Main housing of a robot-wrist tool with two air grippers. Datum: centre of its top face; x across, y to the rear.

- Above: a plate with M6 bolts at (±45, ±25), reaching 8.5 deep, and 6 mm pins at (−45, 15) and (45, −15), 5.5 long.
- Grippers: two faces looking 45° down, left and right, 48 mm from a point 15 below the datum. Each has M4 threads on 36 × 17.4, both ways round, right through the wall: four take the gripper's screws, set in thread locker, and set screws with thread sealant plug the other four; 3 mm air ports at y = ±5.5; and 4 mm pins, 3.8 long, 17 and 14 from its centre along the slope (the 14 upper on the left, lower on the right).
- Inside: a valve block, 67 wide, with valves 60 long. It enters from the rear up to a stop and is screwed against both slopes at y = ±14.
- Below: fittings of 17 mm at y = −9 and 13.5 mm at y = 18.5, and an 8 mm umbrella valve at y = 5.5.
- Covers close both ends. IP65.
- 3.5 kg, 112 mm off either face.
- 300 yearly.

Everything bolts to this piece, and it must stay tight, so holes that need not enter the inner room stop short of it. It is milled from 6061 billet, which needs no casting tool at 300 a year.

The outline is a wedge, 115 wide, 73 high and 68 long. The cavity runs straight through, so the valve block slides in and cutters reach it from both ends. The slopes are 6 mm thick over the middle 44 mm, which covers the M4 pattern and leaves a floor under the 4.2 mm deep pin holes. Towards the ends they thin to 2.5 mm to save weight.

The top skin is also 2.5 mm. Only two ledges, 13 mm deep, take the M6 threads; the holes stop 1.4 mm short of the cavity, and 1.1 mm from it at the ledge's rounded edge. They must be bottomed flat, as drawn: the point of a common 118° drill is 1.5 mm long and would break through. So must the 4 mm pin holes, where a drill's point would leave 0.2 mm of the 1.3 mm floor. A 12 mm thick bottom gives the fittings long seats. The umbrella valve lies sunk in it, on a 2 mm web with four air holes, out of harm's way.

The part in CadQuery (millimetres):

```python
"""Body."""

import math
import cadquery as cq

PITCH = {2: 0.4, 3: 0.5, 4: 0.7, 5: 0.8, 6: 1}
CLEARANCE = {2: 2.4, 3: 3.4, 4: 4.5, 6: 6.6}
SUNK_HEAD = 2.24  # ISO 10642 head, in diameters
LEAD_IN = 0.3
REAM_STOCK, REAM_RUN_OUT, TAP_RUN_OUT = 0.2, 0.5, 1.6  # under a reamed hole's diameter; past its depth; past a thread, in pitches
DOWEL_PRESS = 0.02
BODY_W, BODY_H, BODY_L = 115, 73, 68
SHOULDER_R, KNEE_R = 5, 3
TOOL_ANGLE, CROSSING, FACE_DISTANCE = 45, 15, 48  # the tool axes cross below the top; the faces lie this far out along them
WALL, FACE_WALL, KEEL_H = 2.5, 6, 12
LEDGE_X, LEDGE_H, LEDGE_R = 40.5, 13, 3  # ledges that take the bolts
CAVITY_R, RELIEF_L = 5.25, 12  # the slopes are thinned at both ends
LABEL_TOP, LABEL_H, LABEL_L, LABEL_DEPTH, LABEL_R = 7, 14, 66, 0.3, 2.2
BOLTS = [(x, y) for x in (-45, 45) for y in (-25, 25)]
BOLT_DEPTH, DOWELS, DOWEL_D, DOWEL_DEPTH = 10, [(-45, 15), (45, -15)], 6, 6
COVER_SCREWS = [(-51, -6), (51, -6), (0, -66)]
COVER_THREAD = 6.5
FACE_LONG, FACE_SHORT = 18, 8.7  # M4 pattern of a tool face, drilled both ways round
FACE_SCREWS = [(i * a, j * b) for a, b in ((FACE_SHORT, FACE_LONG), (FACE_LONG, FACE_SHORT)) for i in (-1, 1) for j in (-1, 1)]
FACE_DOWELS = [(-17, 0), (14, 0)]
FACE_DOWEL_D = 4
FACE_DOWEL_DEPTH = 4.2
VALVE_PITCH = 5.5  # from port to port on a valve; a face takes the second and fourth of its five
FACE_PORTS, PORT_D = [(0, -VALVE_PITCH), (0, VALVE_PITCH)], 3
MANIFOLD_SCREWS = [(0, -14), (0, 14)]
MANIFOLD_SCREW_SINK = 0.2
BLOW_Y = -9
EXHAUST_Y = 18.5
BUSH_D, EXHAUST_BUSH_D = 17.5, 14  # their seats
STOP_PIN_D = 3
STOP_PIN_GAP = 0.1
VENT_Y, VENT_WELL_D, VENT_WEB = 5.5, 9, 2  # an umbrella valve lets leaked air out of the case, and no water in
VENT_STEM_D = 2
VENT_HOLE_D = 1.5
VENT_CIRCLE = 4.8
DECK_L = 38
SIN = math.sin(math.radians(TOOL_ANGLE))


def tool_face(side):
    turned = cq.Location((0, 0, -CROSSING), (0, 1, 0), side * (180 - TOOL_ANGLE))
    return cq.Workplane(cq.Plane(turned * cq.Location((0, 0, FACE_DISTANCE))))


def end_face(side):
    """The front or the rear, with x across and y up."""
    return cq.Workplane(cq.Plane((0, side * BODY_L / 2, 0), (-side, 0, 0), (0, side, 0)))


def slope_x(z, inset=0):
    return (FACE_DISTANCE - inset) / SIN + CROSSING + z


def slope_z(x, inset=0):
    return x - slope_x(0, inset)


def outline(corners):
    """A symmetric polygon; its right half goes through (x, y, corner radius)."""
    corners = corners + [(-x, y, r) for x, y, r in reversed(corners)]
    points = [(x, y) for x, y, _ in corners]
    sketch = cq.Sketch().polygon(points + points[:1])
    for x, y, r in corners:
        sketch = sketch.reset().vertices(cq.selectors.NearestToPointSelector((x, y, 0))).fillet(r)
    return sketch.reset()


def drilled(work, points, d, depth):
    return work.pushPoints(points).hole(d, depth)


def seat(work, points, d, depth):
    """A hole that something is pushed into, with its lead-in."""
    return work.pushPoints(points).cskHole(d, d + 2 * LEAD_IN, 90, depth)


def reamed(work, points, d, depth):
    work = seat(work, points, d, depth)
    return drilled(work, points, round(d - REAM_STOCK, 1), depth + REAM_RUN_OUT)


def tapped(work, points, d, depth):
    pitch = PITCH[d]
    work = drilled(work, points, d, depth)
    return drilled(work, points, d - pitch, depth + TAP_RUN_OUT * pitch)


def countersunk(work, points, d, depth, sink=0):
    return work.pushPoints(points).cskHole(CLEARANCE[d], SUNK_HEAD * d + 2 * sink, 90, depth)


def body_outline():
    return outline([(BODY_W / 2, 0, SHOULDER_R), (BODY_W / 2, slope_z(BODY_W / 2), KNEE_R), (slope_x(-BODY_H), -BODY_H, KNEE_R)])


def cavity_outline():
    floor = KEEL_H - BODY_H
    return outline([(LEDGE_X, -WALL, CAVITY_R), (LEDGE_X, -LEDGE_H, LEDGE_R), (slope_x(-LEDGE_H, FACE_WALL), -LEDGE_H, CAVITY_R), (slope_x(floor, FACE_WALL), floor, CAVITY_R)])


def relief_outline():
    side, floor = BODY_W / 2 - WALL, KEEL_H - BODY_H
    return outline([(LEDGE_X, -WALL, CAVITY_R), (LEDGE_X, -LEDGE_H, LEDGE_R), (side, -LEDGE_H, CAVITY_R), (side, slope_z(side, WALL), CAVITY_R), (slope_x(floor, WALL), floor, CAVITY_R)])


def label_recess(side):
    return (
        cq.Workplane("XY")
        .box(2 * LABEL_DEPTH, LABEL_L, LABEL_H)
        .edges("|X")
        .fillet(LABEL_R)  # round corners
        .translate((side * BODY_W / 2, 0, -LABEL_TOP - LABEL_H / 2))
    )


STOP_PIN = (0, -(DECK_L + STOP_PIN_D) / 2 - STOP_PIN_GAP)
VENT = (0, VENT_Y)
VENT_HOLES = [(i * VENT_CIRCLE / 2, VENT_Y + j * VENT_CIRCLE / 2) for i, j in ((1, 0), (0, 1), (-1, 0), (0, -1))]

body = cq.Workplane("XZ").placeSketch(body_outline()).extrude(BODY_L / 2, both=True)
body = body.cut(cq.Workplane("XZ").placeSketch(cavity_outline()).extrude(BODY_L / 2, both=True))
for side in (-1, 1):
    relief = (
        cq.Workplane("XZ", origin=(0, side * BODY_L / 2, 0))
        .placeSketch(relief_outline())
        .extrude(side * RELIEF_L)
    )
    body = body.cut(relief).cut(label_recess(side))
    body = tapped(body.copyWorkplane(end_face(side)), COVER_SCREWS, 3, COVER_THREAD)
    body = body.copyWorkplane(tool_face(side))
    body = drilled(body, FACE_SCREWS, 4, FACE_WALL)
    body = reamed(body, FACE_DOWELS, FACE_DOWEL_D, FACE_DOWEL_DEPTH)
    body = drilled(body, FACE_PORTS, PORT_D, FACE_WALL)
    body = countersunk(body, MANIFOLD_SCREWS, 3, FACE_WALL, MANIFOLD_SCREW_SINK)

body = body.copyWorkplane(cq.Workplane("XY"))
body = tapped(body, BOLTS, 6, BOLT_DEPTH)
body = reamed(body, DOWELS, DOWEL_D, DOWEL_DEPTH)

# from below
body = body.copyWorkplane(cq.Workplane(cq.Plane((0, 0, -BODY_H), (-1, 0, 0), (0, 0, -1))))
for y, d in ((BLOW_Y, BUSH_D), (EXHAUST_Y, EXHAUST_BUSH_D)):
    body = seat(body, [(0, y)], d, KEEL_H)
body = seat(body, [STOP_PIN], STOP_PIN_D - DOWEL_PRESS, KEEL_H)
body = drilled(body, [VENT], VENT_WELL_D, KEEL_H - VENT_WEB)
body = drilled(body, [VENT], VENT_STEM_D, KEEL_H)
body = drilled(body, VENT_HOLES, VENT_HOLE_D, KEEL_H)

result = body
```
